By hand, without tools, the user of an air filter must be able to drain the bowl under pressure or keep its drain shut; otherwise the drain works by itself. This knob selects the three states. Depths in mm below the bowl's end face.
- Bowl end: a round boss, 13.6 across at its face and widening to 14.
- Drain sleeve: metal, M10x1, standing out 5, with an open bore for the water.
- Plunger stem: 3 mm, with a 4.6 collar above the knob's floor and a 6 mm clip under it, 2.8 apart. The collar's underside lies at 6 when the drain is open and at 7 when it is shut.
- One turn up from the middle must lift the shut stem, against 71 N at 16 bar. One turn down must hold it shut.
- Water leaves downwards, past the clip.
- 5 to 45 °C, wet, oil traces.
- 20,000 a year.

One turn of the M10 x 1 thread moves the knob 1 mm, which is just the stem's stroke. In the middle position the floor's upper face lies 7 mm below the bowl. The floor is 1.8 mm thick, so between collar and clip the stem has 1 mm to move by itself. One turn up, the floor lifts the collar; there a ledge meets the bowl's end and stops the knob. One turn down, the floor pulls on the clip.

Six 1.6 mm holes, 12 mm² in all, let the water out. They lie just outside the 6 mm clip, so it can't cover them. Between them 15 mm of floor remains, and 71 N shears it with only 71 / (15 x 1.8) = 2.6 MPa.

Moulded acetal suits the wet and turns easily on a metal thread. A solid knob would sink as it cools, so a hollow from below leaves a 1.5 mm wall round the thread and a web of 1.5 mm under the ledge and up to 2.5 mm outside it. The outside is 21.5 mm wide, with ten shallow flutes for the fingers.

The model, in CadQuery:

```python
"""Drain knob.  One turn up, the floor holds it open against the pressure; one turn down, the clip holds it shut.

Drawn in the middle position, with z upwards and the bowl's end face at z = -107 (BOSS_Z).
"""

import math
import cadquery as cq

DRAFT = 0.6
PLAY = 0.2
RUNNING_PLAY = 0.3
BOSS_D = 14
BOSS_Z = -107
DRAIN_THREAD = (10, 1)
DRAIN_STROKE = 1
DRAIN_STEM_D = 3
DRAIN_FLOOR_Z, DRAIN_HUB_Z, DRAIN_HOLES, DRAIN_HOLE, DRAIN_HOLE_R = -114, -115.8, 6, 1.6, 3.9
DRAIN_KNOB_D, DRAIN_KNOB_Z, DRAIN_FLUTES, DRAIN_WALL = 21.5, -114, 10, 1.5


def lean(height, angle=DRAFT):
    """What draft takes off a diameter over that height."""
    return 2 * abs(height) * math.tan(math.radians(angle))


def turned(*outline):
    """Revolves corners (diameter, z) or (diameter, z, radius) about the z axis."""
    points = [(d / 2, z) for d, z, *_ in outline]
    section = cq.Sketch().polygon(points + points[:1])
    for d, z, radius in (corner for corner in outline if len(corner) == 3):
        section = section.vertices(cq.selectors.NearestToPointSelector((d / 2, z, 0))).fillet(radius).reset()
    return cq.Workplane("XZ").placeSketch(section).revolve(360, (0, 0, 0), (0, 1, 0))


end, stop, recess = DRAIN_KNOB_Z, BOSS_Z - DRAIN_STROKE, BOSS_D + PLAY
hub, inside, hole, under = DRAIN_THREAD[0] + 2 * DRAIN_WALL, DRAIN_KNOB_D - 2 * DRAIN_WALL - 1, DRAIN_STEM_D + RUNNING_PLAY, stop - DRAIN_WALL

knob = turned(
    (DRAIN_THREAD[0], stop), (recess, stop), (recess, BOSS_Z), (recess + 1.6, BOSS_Z), (DRAIN_KNOB_D, stop), (DRAIN_KNOB_D - lean(end - BOSS_Z, 1), end, 0.4),
    (inside + 0.2, end), (inside, under, 0.5), (hub + 0.2, under, 0.5), (hub, DRAIN_HUB_Z, 1.2), (hole, DRAIN_HUB_Z), (hole, DRAIN_FLOOR_Z), (DRAIN_THREAD[0], DRAIN_FLOOR_Z),
)

flute = cq.Solid.makeCone((6 + lean(end - BOSS_Z, 1)) / 2, 6 / 2, BOSS_Z - end, pnt=cq.Vector(0, 0, end))
flutes = (
    cq.Workplane("XY")
    .polarArray(DRAIN_KNOB_D / 2 + 2.5, 180 / DRAIN_FLUTES, 360, DRAIN_FLUTES)
    .eachpoint(lambda place: flute.moved(place), useLocalCoordinates=True)
)

# the water's way past the clip
holes = (
    cq.Workplane("XY", origin=(0, 0, DRAIN_HUB_Z))
    .polarArray(DRAIN_HOLE_R, 0, 360, DRAIN_HOLES)
    .circle(DRAIN_HOLE / 2)
    .extrude(DRAIN_FLOOR_Z - DRAIN_HUB_Z)
)

result = knob.cut(flutes).cut(holes)
```
